- Middle section of a three-piston water pump, between an oil-filled drive case and a valve head.
- Datum: the case joint, on the pump's axis, Y up.
- Case: an 85.94 mm spigot, 7.5 mm long, with an O-ring; three M6 screws at 53 mm radius, at 30°, 150° and 270°.
- Pistons: 14.97 mm, on a 50 mm circle at the same angles, stroke 4.9 mm. Each takes 275 N sideways at its driven end, up to 12 mm on the case side of the datum.
- Return springs: 20.6 mm inside, seated 18 mm beyond the datum.
- Head face: 42 mm beyond it. M6 screws at (±44, 19) and (±32, −34); suction feeds at (±30, −10) and (0, −2), each ringed by an inlet valve's O-ring, in a 14.5 mm pocket of the head, that seals 159 bar on this face; pressurised water returns at (15, 46).
- It also houses an outlet with a venturi, a relief valve discharging to suction, and 22 x 5 mm oil seals. Over each oil seal sits a spacer, whose 25.95 x 2.8 mm flange passes 3.2 kN from the head's water seal to the housing at 159 bar.
- Other ports: water inlet and drain plug, R3/8; thermal relief valve on the relieved water, R1/4; detergent injector to the venturi, 1/8 NPT.
- 159 bar, peaks of 210 bar; 200 hours; 50,000 a year at low cost.

So many ports at this volume call for a die casting. A380 aluminium is cast with three slides and cored holes, and only faces, bores and threads are machined. Impregnation closes its pores.

Pressurised water is confined to one cross bore at the top and the short holes that meet it. At its outlet end, a 19 mm seal bore in a 27 mm boss, hoop stress is 47 MPa at 159 bar and 62 MPa at 210 bar. Below it, a 12 mm suction gallery crosses under all three feeds. A 6.2 mm drilling brings relieved water back to it.

The pistons' side load sets the guides: each is reamed over 30 mm and reaches to within 4 mm of the case joint, which shortens the overhang. The springs sit around them.

Grooves 1.5 mm deep in the head face drain seal leakage outside. Pockets thin the heavy sections. A 30° lead-in spares the case O-ring.

CAD program (CadQuery, mm):

```python
"""Piston housing. Z runs along the pump's axis toward the head, Y up; the case joint is at Z = 56."""

import cadquery as cq
from math import cos, radians, sin, sqrt, tan

REAM = "ream"
BORE = "bore"
WAYS = {"+X": (1, 0, 0), "-X": (-1, 0, 0), "+Y": (0, 1, 0), "-Y": (0, -1, 0), "+Z": (0, 0, 1), "-Z": (0, 0, -1)}
SIDES = (-1, 1)
M6 = (6, 1)
M18 = (18, 1.5)
M20 = (20, 1.5)
NPT_EIGHTH = (10.29, 0.941, 8.7)
R_QUARTER = (13.16, 1.337, 11.8)
R_THREE_EIGHTHS = (16.66, 1.337, 15)
LEAD_IN = 1


def thread(size, length):
    return size[0], length, size[1]


def tapped(size, depth, drilled_to):
    core = size[2] if len(size) == 3 else size[0] - size[1]
    return [thread(size, depth), (round(core, 1) if core < 13 else round(core * 2) / 2, drilled_to)]


def cone(mouth, throat, start=0):
    """A 60 degree step of a hole."""
    return (mouth, throat), start + (mouth - throat) / 2 / tan(radians(30))


def seal_bore(d, start, depth, finish=REAM):
    """A bore with the lead-in that spares its seal."""
    return [cone(d + LEAD_IN, d, start), (d, depth, finish)]


def diameters(step):
    return step[0] if isinstance(step[0], tuple) else step[:1] * 2


def polar(radius, angle):
    return radius * cos(radians(angle)), radius * sin(radians(angle))


JOINT_Z = 56
GUIDE_Z = 60
SPRING_Z = 74
PORT_Z = 84
FLOOR_Z = 93
HEAD_Z = 98
CAST_STOCK = 0.5
CUP_D = 95
REGISTER_D = 86
REGISTER_L = 7.5
REGISTER_LEAD_IN = cone(REGISTER_D + LEAD_IN, REGISTER_D)  # takes the case O-ring in
LUG_R, LUG_ANGLES, LUG_D = 53, (30, 150, 270), 12
LUGS = [polar(LUG_R, angle) for angle in LUG_ANGLES]
PISTON_D = 15
PISTON_CIRCLE = 25
PISTONS = [polar(PISTON_CIRCLE, angle) for angle in LUG_ANGLES]
SEAL_D = 22
SPACER_SEAT = (26, 3, BORE)
WEEP_W, WEEP_DEPTH, WEEP_END, WEEPS = 3, 1.5, -50, [(-18, 2), (0, -36), (18, 2)]  # grooves from the spacers down the housing's face
INLET_Y = -6
GALLERY_Y = 46
TOP_Y = 70
INLET_X = -84
DRAIN_X = 58
PORT_X = 76
BYPASS_X = -57
INJECTOR_X = 50
TRANSFER_X = 15
INLET_VALVES = [(-30, -10), (0, -2), (30, -10)]
FEED_D = 6.5
TOWER_D = 27
HEAD_SCREWS = [(side * x, y) for side in SIDES for x, y in ((44, 19), (32, -34))]
CAP_PORT = [*seal_bore(19, 0, 3.2), *tapped(M18, 13, 16)]
UNLOADER_FLOOR = 36
VENTURI_FLOOR = 40
INJECTOR_FLOOR = 13
HOUSING_HOLES = {
    "-Z": [("case screws", [(x, y, JOINT_Z) for x, y in LUGS], tapped(M6, 20, 22))],
    "+Z": [("piston guides", [(x, y, HEAD_Z) for x, y in PISTONS], [SPACER_SEAT, *seal_bore(SEAL_D, SPACER_SEAT[1], 8, BORE), (PISTON_D, HEAD_Z - GUIDE_Z + 1, REAM)]),
           ("feeds", [(x, y, HEAD_Z) for x, y in INLET_VALVES], [(FEED_D, HEAD_Z - PORT_Z - 1)]),
           ("transfer", [(TRANSFER_X, GALLERY_Y, HEAD_Z)], [(5, HEAD_Z - PORT_Z)]),
           ("head screws", [(x, y, HEAD_Z) for x, y in HEAD_SCREWS], tapped(M6, 15, 17))],
    "-X": [("inlet", [(INLET_X, INLET_Y, PORT_Z)], [*tapped(R_THREE_EIGHTHS, 12, 15), (12, 116)]),
           ("unloader", [(-PORT_X, GALLERY_Y, PORT_Z)], [*seal_bore(21, 0, 3.2), *tapped(M20, 13, UNLOADER_FLOOR), *seal_bore(13, UNLOADER_FLOOR, 42), (8, PORT_X + 1)])],
    "+X": [("outlet", [(PORT_X, GALLERY_Y, PORT_Z)], [*CAP_PORT, *seal_bore(13, CAP_PORT[-1][1], VENTURI_FLOOR), (8, PORT_X + 1)]),
           ("drain", [(DRAIN_X, INLET_Y, PORT_Z)], tapped(R_THREE_EIGHTHS, 12, 15))],
    "+Y": [("bypass", [(BYPASS_X, TOP_Y, PORT_Z)], [*tapped(R_QUARTER, 10, 13), (8, TOP_Y - GALLERY_Y)]),
           ("injector", [(INJECTOR_X, TOP_Y, PORT_Z)], [*tapped(NPT_EIGHTH, 8, 10), (5, INJECTOR_FLOOR), (2.5, 19)])]}
HOUSING_GALLERY = {"+Y": [("bypass", [(BYPASS_X, GALLERY_Y - 8, PORT_Z)], [(6.2, GALLERY_Y - 8 - INLET_Y)])]}
POCKETS = [(22, 5, -3, 42), *((w, h, side * x, y) for side in SIDES for w, h, x, y in ((13, 10, 14, -7.5), (9, 4, 35.5, -0.5), (4.5, 10, 41, -10)))]  # size and place, in the face
HOUSING_CORES = {"case screws": [(4.9, 26)], "piston guides": [(25.4, 3.2), (21.4, 4.8), (14.5, HEAD_Z + CAST_STOCK - PORT_Z - 8)], "feeds": [(6.3, 8)], "transfer": [(4.8, 8)],
                 "head screws": [(4.8, 14)], "inlet": [(14.7, 14), (11.6, 58)], "unloader": [(18.2, 35), (12, 6), (7.6, 34)],
                 "outlet": [(16, 15), (12.4, 24), (7.6, 35)], "drain": [(14.7, 14), (11.6, 54)], "bypass": [(11.3, 11)], "injector": [(8.4, 9)]}


def gather(parts):
    """The solids of several parts on one stack."""
    return cq.Workplane().newObject([solid for part in parts for solid in part.solids().vals()])


def slab(width, height, radius, x, y, start, end, draft=0):
    """An oblong extruded from start to end, narrowing by the draft."""
    outline = cq.Sketch().rect(width, height)
    if radius:
        outline = outline.vertices().fillet(radius)
    return cq.Workplane("XY", origin=(x, y, start)).placeSketch(outline).extrude(end - start, taper=draft)


def spun(corners, at=(0, 0, 0), way="+Z"):
    """A half section (radius, z) revolved about the axis that leaves a point in the given way."""
    axis = cq.Vector(*WAYS[way])
    out = cq.Vector(axis.z, axis.x, axis.y)
    plane = cq.Plane(at, out, out.cross(axis))
    return cq.Workplane(plane).polyline(corners).close().revolve(360, (0, 0, 0), (0, 1, 0))


def rod(d, start, end, draft=0, at=(0, 0, 0), way="+Z"):
    """A round bar that narrows from start to end by the draft."""
    return spun([(0, start), (d / 2, start), (d / 2 - abs(end - start) * tan(radians(draft)), end), (0, end)], at, way)


def ring(bore, outside, start, end):
    return spun([(bore / 2, start), (outside / 2, start), (outside / 2, end), (bore / 2, end)])


def drill(body, holes, point=140):
    """Cuts a table of holes; a last step without a finish ends in the drill's point."""
    for face, group in holes.items():
        for name, mouths, steps in group:
            wall = [(d / 2, -z) for step, before in zip(steps, [(0, 0), *steps]) for d, z in zip(diameters(step), (before[1], step[1]))]
            tip = wall[-1][1] - wall[-1][0] / tan(radians(point / 2)) * (len(steps[-1]) == 2)
            corners = [(0, 0), *dict.fromkeys(wall), (0, tip)]
            body = body.cut(gather(spun(corners, mouth, face) for mouth in mouths))
    return body


def gallery_rib(d, y, start, end):
    """A round passage wall along X that is carried up to the housing's face."""
    return (
        cq.Workplane("YZ", origin=(start, 0, 0))
        .polyline([(y - d / 2, PORT_Z - d / 2), (y + d / 2, PORT_Z - d / 2), (y + d / 2 + 0.8, HEAD_Z), (y - d / 2 - 0.8, HEAD_Z)])
        .close()
        .extrude(end - start)
        .edges("|X")
        .edges("<Z")
        .fillet(d / 2 - 0.5)
    )


def core_pin(mouth, face, steps):
    """A pin of the die: tapered steps (diameter, length) from a face inward."""
    corners, z = [(0, 0)], 0
    for d, run in steps:
        corners += [(d / 2, -z), ((d - 0.3 * sqrt(run)) / 2, -z - run)]
        z += run
    return spun([*corners, (0, -z)], mouth, face)


def housing_cores(face):
    """The pins that core the holes of one face."""
    stock = WAYS[face][2] * CAST_STOCK
    return [core_pin((x, y, z + stock), face, HOUSING_CORES[name]) for name, mouths, steps in HOUSING_HOLES[face] for x, y, z in mouths]


def port_tower(edge=0.4):
    """The gallery's wall, with a tower for the port at each end."""
    r = TOWER_D / 2
    half = [(0, 0), (r - edge, 0), (r, edge), (r, 36), (16.5 / 2, 45)]
    return spun([*half, *((x, 2 * PORT_X - z) for x, z in reversed(half))], (-PORT_X, GALLERY_Y, PORT_Z), "+X")


def bypass_tower(edge=0.4):
    r, neck, end = 21 / 2, 9.8 / 2, TOP_Y - INLET_Y
    corners = [(0, 0), (r - edge, 0), (r, edge), (r, 20 - edge), (r - edge, 20), (neck, 20), (neck, end - edge), (neck - edge, end), (0, end)]
    return spun(corners, (BYPASS_X, TOP_Y, PORT_Z), "-Y")


def housing_casting():
    """Parted on the plane through its ports."""
    low, high = JOINT_Z - CAST_STOCK, HEAD_Z + CAST_STOCK
    body = rod(CUP_D + 1, PORT_Z, low, 1).union(rod(CUP_D + 1, PORT_Z, high, 1.5))
    for end in (low, PORT_Z + 2):
        lug = slab(22, LUG_D + 1, LUG_D / 2, LUG_R - 4.5, 0, PORT_Z, end, draft=1)
        body = body.union(gather(lug.rotate((0, 0, 0), (0, 0, 1), angle) for angle in LUG_ANGLES))
    for end in (high, PORT_Z - 6):
        body = body.union(gather(rod(13, PORT_Z, end, 1.5, at=(x, y, 0)) for x, y in HEAD_SCREWS))
    body = body.union(rod(15.5, PORT_Z, high, 1.5, at=(TRANSFER_X, GALLERY_Y, 0)))
    body = body.union(port_tower())
    body = body.union(rod(TOWER_D, 0, 42, at=(INLET_X, INLET_Y, PORT_Z), way="+X"))
    body = body.union(rod(TOWER_D, 0, 16, at=(DRAIN_X, INLET_Y, PORT_Z), way="-X"))
    body = body.union(bypass_tower())
    body = body.union(rod(17, 0, 20, at=(INJECTOR_X, TOP_Y, PORT_Z), way="-Y"))

    guide = [(0, GUIDE_Z), (9.4, GUIDE_Z), (9.9, SPRING_Z), (13, SPRING_Z), (13.7, HEAD_Z), (0, HEAD_Z)]
    cavity = (
        rod(REGISTER_D - 0.5, low, FLOOR_Z, 1.5)
        .cut(gather(spun(guide, (x, y, 0)) for x, y in PISTONS))
        .cut(gallery_rib(18, INLET_Y, -50, 50))
        .cut(gallery_rib(17.5, GALLERY_Y, -50, 50))
    )
    body = body.cut(cavity)
    body = body.cut(gather(core_pin((x, y, GUIDE_Z), "-Z", [(14.5, PORT_Z - GUIDE_Z)]) for x, y in PISTONS))
    body = body.cut(gather(slab(w, h, 1.8, x, y, high, FLOOR_Z + 1, draft=4) for w, h, x, y in POCKETS))
    body = body.cut(gather(slab(WEEP_W, y - WEEP_END, 0, x, (y + WEEP_END) / 2, high, HEAD_Z - WEEP_DEPTH, draft=8) for x, y in WEEPS))
    return body.cut(gather(core for face in HOUSING_HOLES for core in housing_cores(face)))


housing = housing_casting().intersect(
    cq.Workplane("XY", origin=(0, 0, JOINT_Z)).box(200, 200, HEAD_Z - JOINT_Z, centered=(True, True, False))
)
housing = housing.cut(ring(REGISTER_D - 5, REGISTER_D, JOINT_Z, JOINT_Z + REGISTER_L + 0.5))
housing = housing.cut(rod(REGISTER_D + LEAD_IN, JOINT_Z, JOINT_Z + REGISTER_LEAD_IN[1] + 1, 30))
housing = drill(housing, HOUSING_HOLES)
housing = drill(housing, HOUSING_GALLERY)

result = housing
```
